This is the rigid part of a toy rover's wheel, and it should look like a truck's bolted centre. Take z outward from the tyre's mid-plane. The steel axle is round, 5.9 mm, up to z -12, then hexagonal, 5 across flats, to its end at -5.5. It is tapped M2.5, 7.5 deep, for a screw 8 long with a head 5 across. A fixed boss round the axle ends at z -16.5. The soft tyre is 76 across and about 36 wide. Its two beads, inner radius 20.2, lie from 12 to 14.9 either side of the mid-plane and have to be stretched on; beyond them its side walls start at radius 23.4. The wheel transmits up to 0.54 N·m, is pulled outward with 70 N, and may be pressed down with 100 N. Make 200,000 a year.

ABS is tough enough for knocks, and moulding gives spokes and mock nuts at no extra step. Two slides form the tyre's seats.

Each seat has radius 21, so the bead is stretched by 0.8 mm. It lies between a stop of radius 25 and an outer lip of 23.2. The barrel is 33 mm wide.

A dished web with six spokes, 7.5 mm wide, joins barrel and hub. The windows between them are where the mould's halves meet. A tall rib stiffens each spoke.

The hub starts at z -15.9, which leaves 0.6 mm to the fixed boss. Its hexagon is 5.15 across flats and grips 6.2 mm of the axle. The screw head seats on 1.6 mm of plastic beyond the axle's end. A pull of 70 N on the 13.5 mm² under the head gives 5.2 MPa.

The model, in FreeCAD:

```python
"""Rim. z is 0 in the middle of the tyre."""

import math
import FreeCAD as App
import Part
from FreeCAD import Vector

WALL, DRAFT = 1.8, 0.6
LEAD_IN = 0.5
AXLE_END = 71
JOURNAL_OUT = 5.9
RIM_AF = 5
HEX_FROM = 64.5
HEX_PLAY = 0.15
AXLE_THREAD = 2.5
AXLE_BOSS = 9.4
COVER_BOSS_TOP = 60
TRACK = 153
RIM_W, RIM_BORE, BEAD_R, RIM_LIP_R, RIM_STOP_R, BEAD_IN, BEAD_OUT = 33, 19, 21, 23.2, 25, 12, 14.9
RIM_WEB, SPOKES, SPOKE_W, HUB_R, MOCK_NUTS, MOCK_NUT_R = -3, 6, 7.5, 10, 10, 7
HUB_FOOT, SCREW_SEAT = COVER_BOSS_TOP + 0.6, AXLE_END + 1.6
O, Z = Vector(0, 0, 0), Vector(0, 0, 1)


def polygon(points):
    """A face through (x, z) corners; a third number rounds that corner."""
    corners = [Vector(p[0], 0, p[1]) for p in points]
    bends = []
    for i, p in enumerate(points):
        corner = corners[i]
        if len(p) < 3:
            bends.append([corner])
            continue
        back = (corners[i - 1] - corner).normalize()
        ahead = (corners[(i + 1) % len(corners)] - corner).normalize()
        inward = (back + ahead).normalize()
        angle = back.getAngle(ahead) / 2
        start = corner + back * (p[2] / math.tan(angle))
        middle = corner + inward * (p[2] / math.sin(angle) - p[2])
        end = corner + ahead * (p[2] / math.tan(angle))
        bends.append([start, middle, end])
    edges = []
    for a, b in zip(bends, bends[1:] + bends[:1]):
        if len(a) == 3:
            edges.append(Part.Arc(*a).toShape())
        edges.append(Part.LineSegment(a[-1], b[0]).toShape())
    return Part.Face(Part.Wire(edges))


def boss(places, root, tip, d):
    """Drafted round bosses or cored holes, d across at the tip."""
    wide = d / 2 + abs(tip - root) * math.tan(math.radians(DRAFT))
    low, high = (wide, d / 2) if tip > root else (d / 2, wide)
    return [Part.makeCone(low, high, abs(tip - root), Vector(x, y, min(root, tip))) for x, y in places]


def turn(points):
    """Revolves (radius, z) corners about z."""
    return polygon(points).revolve(O, Z, 360)


def across(face, y0, y1):
    """Extrudes a side view (x, z) from y0 to y1."""
    return face.translated(Vector(0, y0, 0)).extrude(Vector(0, y1 - y0, 0))


def ring_of(radius, count, start=0):
    return [(radius * math.cos(a), radius * math.sin(a)) for a in (math.radians(start + 360 * k / count) for k in range(count))]


half, web, mid = RIM_W / 2, RIM_WEB, TRACK / 2
seat = [(BEAD_R, BEAD_IN - 1.5), (RIM_STOP_R, BEAD_IN - 1.3), (RIM_STOP_R, BEAD_IN - 0.2), (BEAD_R, BEAD_IN), (BEAD_R, BEAD_OUT), (RIM_LIP_R, BEAD_OUT + 0.2), (RIM_LIP_R, half, 0.7), (RIM_BORE + 1.6, half, 0.4), (RIM_BORE + 1.5, half - 1), (RIM_BORE, half - 1.2)]

# dished web with six windows
part = turn([(0, web), (HUB_R + 1, web), (15, web + 0.9), (RIM_BORE + 0.5, web + 3.6), (RIM_BORE + 0.5, web + 1.6), (15, web - 1), (HUB_R + 1, web - WALL), (0, web - WALL)])
foot = Vector(0, 0, web - 3)
windows = Part.makeCylinder(RIM_BORE + 3, 8, foot).cut(Part.makeCylinder(HUB_R + 1.7, 8, foot))
for k in range(SPOKES // 2):
    spoke = Part.makeBox(3 * RIM_BORE, SPOKE_W, 8, Vector(-1.5 * RIM_BORE, -SPOKE_W / 2, web - 3))
    windows = windows.cut(spoke.rotated(O, Z, k * 360 / SPOKES))
for window in windows.Solids:
    corners = [e for e in window.Edges if e.BoundBox.ZLength > 1 and math.hypot(e.CenterOfMass.x, e.CenterOfMass.y) < HUB_R + 3]
    part = part.cut(window.makeFillet(1.2, corners))

# barrel with two bead seats
barrel = turn([*seat, (RIM_BORE - 0.2, web + 2.2), *[(p[0], -p[1], *p[2:]) for p in seat[::-1]]])
part = part.fuse(barrel).removeSplitter()

# a tall rib on each spoke, a short one between
tall = [(HUB_R + 2, web - 0.5), (RIM_BORE + 0.5, web + 2), (RIM_BORE + 0.5, half - 3), (RIM_BORE - 0.6, half - 4), (17, web + 8), (15, web + 3.2), (HUB_R + 2, web + 0.4)]
short = [(RIM_BORE - 2.2, web + 1), (RIM_BORE + 0.5, web + 2.6), (RIM_BORE + 0.5, web + 12), (RIM_BORE - 0.8, web + 10)]
root = 0.8
tip = root - (half - web + 1) * math.tan(math.radians(0.8))
section = [Vector(RIM_BORE / 2, y, z) for y, z in ((-root, web - 1), (root, web - 1), (tip, half), (-tip, half))]
drafted = Part.Face(Part.makePolygon(section + section[:1])).extrude(Vector(RIM_BORE, 0, 0))
ribs = []
for profile, angle in ((tall, 0), (short, 0.5)):
    rib = across(polygon(profile), -1, 1).common(drafted)
    ribs += [rib.rotated(O, Z, (k + angle) * 360 / SPOKES) for k in range(SPOKES)]
part = part.multiFuse(ribs).removeSplitter()

# hub with mock nuts, and the hexagonal seat of the axle
hub = turn([(0, web), (HUB_R, web), (HUB_R - 0.3, web + 0.8), (HUB_R - 1.2, web + 0.8), (HUB_R - 1.4, web + 0.3), (5.2, web + 0.3), (5, web + 2, 0.4), (0, web + 2)])
part = part.fuse(hub).removeSplitter()
part = part.multiFuse(boss(ring_of(MOCK_NUT_R, MOCK_NUTS), web, web + 1.2, 1.5)).removeSplitter()
part = part.multiFuse(boss([(0, 0)], web - WALL, HUB_FOOT - mid, AXLE_BOSS)).removeSplitter()

corners = [Vector(x, y, HUB_FOOT - mid) for x, y in ring_of((RIM_AF + HEX_PLAY) / 2 / math.cos(math.radians(30)), 6)]
hexagon = Part.Face(Part.makePolygon(corners + corners[:1]))
part = part.cut(hexagon.extrude(Vector(0, 0, AXLE_END - HUB_FOOT)))
part = part.cut(boss([(0, 0)], HUB_FOOT - mid, HEX_FROM + 0.3 - mid, JOURNAL_OUT + 0.15)[0])
mouth = [e for e in part.Edges if isinstance(e.Curve, Part.Circle)
         and abs(2 * e.Curve.Radius - JOURNAL_OUT - 0.15) < 0.7
         and (e.Curve.Center - Vector(0, 0, HUB_FOOT - mid)).Length < 0.01]
part = part.makeChamfer(LEAD_IN, mouth)
part = part.cut(Part.makeCylinder((AXLE_THREAD + 0.3) / 2, half - AXLE_END + mid, Vector(0, 0, AXLE_END - mid)))
part = part.cut(Part.makeCylinder(3, half - SCREW_SEAT + mid, Vector(0, 0, SCREW_SEAT - mid)))

result = part.removeSplitter()
Part.show(result)
```
